Right side of a hinged hood on a bench machine. y runs back from the machine's front, z up from the deck on which the hood stands.
- It covers y = -1 to 234, z = 0 to 181, with its outer face at x = 91 and the roof's edge at x = 89.5.
- M3 threads against its inner face: roof (50, 174) and (220, 174), window cleat (8, 134), handle beam, behind the roof's flange, (97, 161). Carrying the machine brings 55 N up at the beam.
- The roof sheet turns down behind, with 6.5 mm outside radius and its inner face at y = 232. M3 screws come through it at x = 84, z = 27 and 150, and, from a hinge, at x = 78, z = 11.3.
- A stay's M4 pin at (121, 42) stops the hood at 90 degrees: 2.8 N m / 0.063 m = 44 N.
- Stay and bracket sweep the bottom edge between y = 135 and 171; nothing may turn inward there.
- Make 1,200 a year.

This side closes the hood, stands on the deck and ties roof, window and handle beam together. One sheet of 1.5 mm DC01, laser-cut, bent and powder-coated, does that without dies. The beam's 55 N on an M3 screw is only 55 / (3 x 1.5) = 12 MPa in the hole.

At the bottom a rim 10 mm wide turns inward, so the hood stands on a face and not only on a cut edge. It runs from y = 16 to 124 and ends 11 mm before the stay's sweep.

At the rear a flange lies inside the roof's sheet and carries three M3 clinch nuts. It is 18 mm wide because the hinge's nut reaches 16.2 mm in from the outer face. Where a bend stops within the sheet, a slot 1.5 mm wide keeps the metal from tearing.

The upper rear corner follows the roof's 6.5 mm radius. The outline's edges are broken by 0.3 mm for the coat and for hands.

The model, in CadQuery:

```python
"""Hood right."""

import cadquery as cq

CLEAR = {1.6: 1.8, 2: 2.4, 2.5: 2.9, 3: 3.4, 4: 4.5}  # clearance holes
CLINCH = {2.5: 4.2, 3: 4.2, 4: 5.4}
HOOD_H = 181
HOOD_W = 182
DEPTH = 234
SHEET, TRAY = 1.5, 2  # panels; base, deck, hood top and brackets
EDGE_BREAK = 0.3  # brushed onto the cut edges of the four side sheets
HOOD_FRONT = -1
HOOD_BEND = 4.5
HOOD_RIM = 10
WINDOW_T = 3
TOP_SCREWS, CLEAT_SCREW, BEAM_SCREW = [(50, 174), (220, 174)], (8, 134), (97, 161)
BACK_SCREWS = [(x, z) for x in (-84, 84) for z in (27, 150)]
HOOD_RIMS = (16, 180), (16, 124)  # left, and right, where it ends before the stay
BACK_FLANGE_W, BACK_FLANGE_Z, BEND_RELIEF = 18, (0, 160), 3  # a relief's depth, in thicknesses from the flange's outer face
HOOD_HINGE = (40, 40, 1.5, 8, 11.3, 12, 3.3)
HOOD_HINGE_X = (-66, 66)
STAY_PIN = (121, 42)


def hinge_holes(hinge, centres):
    """Where a leaf's screws stand along the pin."""
    return [x + k * hinge[5] for x in centres for k in (-1, 1)]


HINGE_SCREW_X = hinge_holes(HOOD_HINGE, HOOD_HINGE_X)  # the outer two reach the hood's sides


def beside(flange, t):
    """Where the bend reliefs lie, at both ends of a flange."""
    return flange[0] - t / 2, flange[1] + t / 2


rim = HOOD_RIMS[1]
corner, back, relief = HOOD_BEND + TRAY, DEPTH - TRAY, BEND_RELIEF * SHEET
bend = 2 * SHEET  # outer radius of the folds

# The side sheet, its outer face on x = 0
side = (
    cq.Workplane("XY")
    .box(SHEET, DEPTH - HOOD_FRONT, HOOD_H, centered=False)
    .translate((-SHEET, HOOD_FRONT, 0))
    .edges("|X and >Y and >Z").fillet(corner)
    .edges("|X and <Y and >Z").fillet(corner + WINDOW_T)
    .faces("|X").edges().chamfer(EDGE_BREAK)
)

# The rim it stands on the deck with
rim_room = (
    cq.Workplane("XY")
    .box(SHEET, rim[1] - rim[0], relief, centered=False)
    .translate((-SHEET, rim[0], 0))
)
rim_flange = (
    cq.Workplane("XZ", origin=(0, rim[0], 0))
    .moveTo(0, relief)
    .lineTo(0, bend)
    .tangentArcPoint((-bend, 0), relative=False)
    .lineTo(-HOOD_RIM, 0)
    .lineTo(-HOOD_RIM, SHEET)
    .lineTo(-bend, SHEET)
    .tangentArcPoint((-SHEET, bend), relative=False)
    .lineTo(-SHEET, relief)
    .close()
    .extrude(-(rim[1] - rim[0]))
)
rim_reliefs = (
    cq.Workplane("YZ")
    .pushPoints([(y, 0) for y in beside(rim, SHEET)])
    .slot2D(2 * relief, SHEET, 90)
    .extrude(-SHEET)
)
side = side.cut(rim_room).union(rim_flange).cut(rim_reliefs)

# The back flange
back_room = (
    cq.Workplane("XY")
    .box(SHEET, DEPTH - back + relief, BACK_FLANGE_Z[1], centered=False)
    .translate((-SHEET, back - relief, 0))
)
back_flange = (
    cq.Workplane("XY")
    .moveTo(-BACK_FLANGE_W, back)
    .lineTo(-bend, back)
    .tangentArcPoint((0, back - bend), relative=False)
    .lineTo(0, back - relief)
    .lineTo(-SHEET, back - relief)
    .lineTo(-SHEET, back - bend)
    .tangentArcPoint((-bend, back - SHEET), relative=False)
    .lineTo(-BACK_FLANGE_W, back - SHEET)
    .close()
    .extrude(BACK_FLANGE_Z[1])
)
back_relief = (
    cq.Workplane("YZ")
    .center(back, beside(BACK_FLANGE_Z, SHEET)[1])
    .slot2D(2 * relief, SHEET)
    .extrude(-SHEET)
)
side = side.cut(back_room).union(back_flange).cut(back_relief)

# Screw holes, and the stay's pin
side_holes = (
    cq.Workplane("YZ")
    .pushPoints([*TOP_SCREWS, CLEAT_SCREW, BEAM_SCREW])
    .circle(CLEAR[3] / 2)
    .extrude(-SHEET)
)
back_holes = (
    cq.Workplane("XZ", origin=(0, back, 0))
    .pushPoints([(x - HOOD_W / 2, z) for x, z in [*BACK_SCREWS, (HINGE_SCREW_X[-1], HOOD_HINGE[4])] if x > 0])
    .circle(CLINCH[3] / 2)
    .extrude(SHEET)
)
pin_hole = cq.Workplane("YZ").center(*STAY_PIN).circle(CLEAR[4] / 2).extrude(-SHEET)

result = side.cut(side_holes).cut(back_holes).cut(pin_hole)
```
